After an inspector opens this padlock, a red signal must rise at least 1.5 mm above the body (near z = 38) and stay there. Datum: its axis, lock underside z = 0, +x towards the catch.

It surrounds a turning post: 4 mm in diameter up to z = 34.3, 5.6 mm above. A 5.2 mm spring under that step pushes it down and needs 5.1 mm when up. The frame's bore is 8 mm, with a 2.8 mm groove to x = 4.8 below z = 36.4. From z = 35.4 up, frame tongues cross the ring at the front (x = -1.4 to 1.4) and rear (-1.6 to 2.1).

A cam's two opposite ramps at radius 3 lift it to a flat top at z = 25.3. The catch, 2.4 mm wide with its top at z = 33.2, reaches in to x = 4.1. Travel: 2.6 mm down from the catch, 0.4 mm above. Rain, 300,000 a year.

The signal must be red right through, slide without care and survive knocks, so I mould it in red PA6.

It is a cup round the post. The floor, from z = 28.2 to 29.2, carries the spring and has a 4.2 mm hole for the thin part of the post. The outside is 7.8 mm in an 8 mm bore, and the wall is about 1 mm, thinning slightly upwards for draft.

Two lobes rise past the frame's tongues to about z = 40, roughly 2 mm above the body, and sink just below its top when reset. The gaps between them are 3.0 mm at the front and 3.9 mm at the rear, 0.1 mm clear of each tongue's sides. The lobes' tops slope 3 degrees, the same way as the body's top, which slopes about 6 degrees here.

Two round-ended feet at radius 3 reach down to z = 24.9, so the cam lifts the part 0.4 mm past the catch. A tooth 2.4 mm wide reaches x = 4.55 and rests 0.45 mm on the catch.

CAD program (CadQuery, mm):

```python
"""Indicator."""

from math import radians, tan
import cadquery as cq

PLAY = 0.1  # a side, where cast and moulded pieces run
SPARE = 0.3  # room beyond the end of the stroke
CORE_DRAFT = 0.5
SOCKET_R = 2.8
INDICATOR_R, LOBE_TOP, LOBE_SLOPE, LOBE_EDGE = 3.9, 40, 3, 0.3
LOBE_GAPS = {-1: (-1.5, 1.5), 1: (-1.7, 2.2)}  # front and rear; the rear one lets the shackle's tip swing out
NECK_Z = 35.3
STEM_R = 2
CUP_Z, CUP_FLOOR, STROKE, OVERTRAVEL = 28.2, 1, 2.6, 0.4
HEADROOM = OVERTRAVEL + SPARE
FOOT_X, FOOT_R, FOOT_H = 3, 0.8, STROKE + HEADROOM
TOOTH_X, TOOTH_W, TOOTH_H, TOOTH_Z = 4.55, 2.4, 2.4, 33.2


def lean(height, angle=CORE_DRAFT):
    return height * tan(radians(angle))


# Two lobes on a cup, with two feet for the cam and a tooth for the catch
floor, bore, top = CUP_Z + CUP_FLOOR, SOCKET_R + PLAY, LOBE_TOP + 1
rim, ease = NECK_Z + PLAY - HEADROOM, lean(top - NECK_Z)
body = (
    cq.Workplane("XZ")
    .polyline([
        (STEM_R + PLAY, CUP_Z),
        (INDICATOR_R - lean(TOOTH_Z - CUP_Z), CUP_Z),
        (INDICATOR_R, TOOTH_Z),
        (INDICATOR_R - lean(top - TOOTH_Z), top),
        (bore + lean(top - floor), top),
        (bore, floor),
        (STEM_R + PLAY, floor),
    ])
    .close()
    .revolve(360, (0, 0, 0), (0, 1, 0))
)

# The lobes slope with the body's top, and sink into it when reset
reach = 2 * INDICATOR_R
above = (
    cq.Workplane("XZ")
    .polyline([
        (-reach, LOBE_TOP - lean(reach, LOBE_SLOPE)),
        (reach, LOBE_TOP + lean(reach, LOBE_SLOPE)),
        (reach, top + 1),
        (-reach, top + 1),
    ])
    .close()
    .extrude(reach, both=True)
)
body = body.cut(above)
body = body.newObject(body.faces(">Z").val().outerWire().Edges()).fillet(LOBE_EDGE)

for side, (x0, x1) in LOBE_GAPS.items():
    z0, z1 = (LOBE_TOP - LOBE_EDGE + lean(x, LOBE_SLOPE) for x in (x0, x1))
    gap = (
        cq.Workplane("XZ")
        .polyline([
            (x0, rim),
            (x1, rim),
            (x1 + ease, z1),
            (x1 + ease + top - z1, top),
            (x0 - ease - top + z0, top),
            (x0 - ease, z0),
        ])
        .close()
        .extrude(-side * INDICATOR_R)
    )
    body = body.cut(gap)

tooth = cq.Workplane("XY", origin=(bore + PLAY, 0, TOOTH_Z)).box(
    TOOTH_X - bore - PLAY, TOOTH_W, TOOTH_H, centered=(False, True, False)
)
body = body.union(tooth)

for side in (-1, 1):
    foot = cq.Workplane("XY", origin=(side * FOOT_X, 0, CUP_Z - FOOT_H + FOOT_R))
    body = body.union(foot.circle(FOOT_R).extrude(FOOT_H - FOOT_R).union(foot.sphere(FOOT_R)))

result = body
```
